Four of these hold up the lower shelf in a robot that carries food.

- The wall is the inside of a horizontal cylinder with a 183 mm radius. At the fixing point its surface leans 17° from upright, inward toward the bottom.
- An M4 thread sits in a bar behind the wall, square to the surface. This is the datum.
- The shelf's underside is level, 15 mm above the datum. An M5 stud must stand up through the shelf 14 mm inboard of it.
- With 10 kg on a corner of the shelf, one bracket carries up to 150 N.
- Food, cleaning agents and hands reach it every day.
- 800 a year.

Daily washing next to food points to stainless steel 304, left bare and tumbled so that no edge cuts a hand. The bracket is laser-cut from 2 mm sheet and bent once.

The ledge lies level and the leg follows the wall, so the angle between them is 73° and not a right angle. The leg is short, about 21 mm, and flat. On the 183 mm curve its middle stands only 0.4 mm off the wall, which the screw can take up.

The ledge reaches 23 mm in from the leg and is 40 mm wide. With 150 N at its tip, the moment is greatest within the bend, 24 mm from the load, and the stress there is 150 × 24 / 26.7 mm³ = 135 MPa. In 1.5 mm sheet it would be 240 MPa, above the yield limit of 304, which is about 210 MPa.

A 5 mm hole in the ledge takes a pressed-in stud, and a 4.5 mm hole in the leg takes the M4 screw. The ledge's free corners have a 4 mm radius.

CAD program (build123d, mm):

```python
"""Lower shelf bracket, drawn in its place in the robot. The brief's datum, where the screw's axis meets the wall, is at (0, 174.85, -136); z is up, and +y points toward the wall."""

import math
from build123d import *

LOOP_STRAIGHT = 164
OPENING_R = 183
SHELF_TOPS = (121, -111)
SHELF_T = 10
SHELF_STUD_Y = 161
SHELF_STUD = (5, 18)
BRACKET_T, BRACKET_W, BRACKET_DROP, BRACKET_SCREW = 2, 40, 24, 15
CLEARANCE = {3: 3.4, 4: 4.5, 5: 5.5, 6: 6.6, 8: 9}


def outline(*points):
    with BuildSketch() as sketch:
        with BuildLine():
            Polyline(*points, close=True)
        make_face()
    return sketch.sketch


def folded(thickness, *points):
    """The section of sheet along a middle line, bent at an inside radius of one thickness."""
    points = [Vector(p) for p in points]
    ways = [(b - a).normalized() for a, b in zip(points, points[1:])]
    turns = list(zip([ways[0], *ways], [*ways, ways[-1]]))
    across = [Vector(-(a + b).Y, (a + b).X) / (1 + a.dot(b)) * thickness / 2 for a, b in turns]
    with BuildSketch() as section:
        add(outline(*[p + n for p, n in zip(points, across)], *[p - n for p, n in zip(points, across)][::-1]))
        for point, n, (a, b) in list(zip(points, across, turns))[1:-1]:
            inward = n if a.cross(b).Z > 0 else -n
            fillet(section.vertices().sort_by_distance(point + inward)[0], thickness)
            fillet(section.vertices().sort_by_distance(point - inward)[0], 2 * thickness)
    return section.sketch


def on_lining(x, side, z, radius=OPENING_R):
    """A plane at the height z, on the wall unless another radius is given, that looks toward the cylinder's axis; side is 1 toward +y."""
    centre = math.copysign(LOOP_STRAIGHT / 2, z)
    out = Vector(0, side * math.sqrt(OPENING_R**2 - (z - centre) ** 2), z - centre) / OPENING_R
    return Plane(Vector(x, 0, centre) + out * radius, (1, 0, 0), -out)


BRACKET_SCREW_ZS = [top - SHELF_T - BRACKET_SCREW for top in SHELF_TOPS]


def bracket_seat(level):
    """Where the leg's outer face lies across the wall's curve, 0.4 mm off the wall at the screw."""
    return on_lining(0, 1, BRACKET_SCREW_ZS[level], OPENING_R - 0.4)


level = 1

seat, z = bracket_seat(level), SHELF_TOPS[level] - SHELF_T - BRACKET_T / 2
middle, down = seat.offset(BRACKET_T / 2).origin, seat.y_dir * -math.copysign(1, seat.y_dir.Z)
knee, end = middle + down * ((z - middle.Z) / down.Z), middle + down * (BRACKET_DROP - BRACKET_SCREW - 2)
with BuildPart() as bracket:
    with BuildSketch(Plane.YZ):
        add(folded(BRACKET_T, (SHELF_STUD_Y - 8, z), (knee.Y, z), (end.Y, end.Z)))
    extrude(amount=BRACKET_W / 2, both=True)
    fillet(bracket.edges().filter_by(Axis.Z).group_by(Axis.Y)[0], 4)
    for place, d in ((seat, CLEARANCE[4]), ((0, SHELF_STUD_Y, z), SHELF_STUD[0])):
        with Locations(place):
            Cylinder(d / 2, 3 * BRACKET_T, mode=Mode.SUBTRACT)

result = bracket.part
```
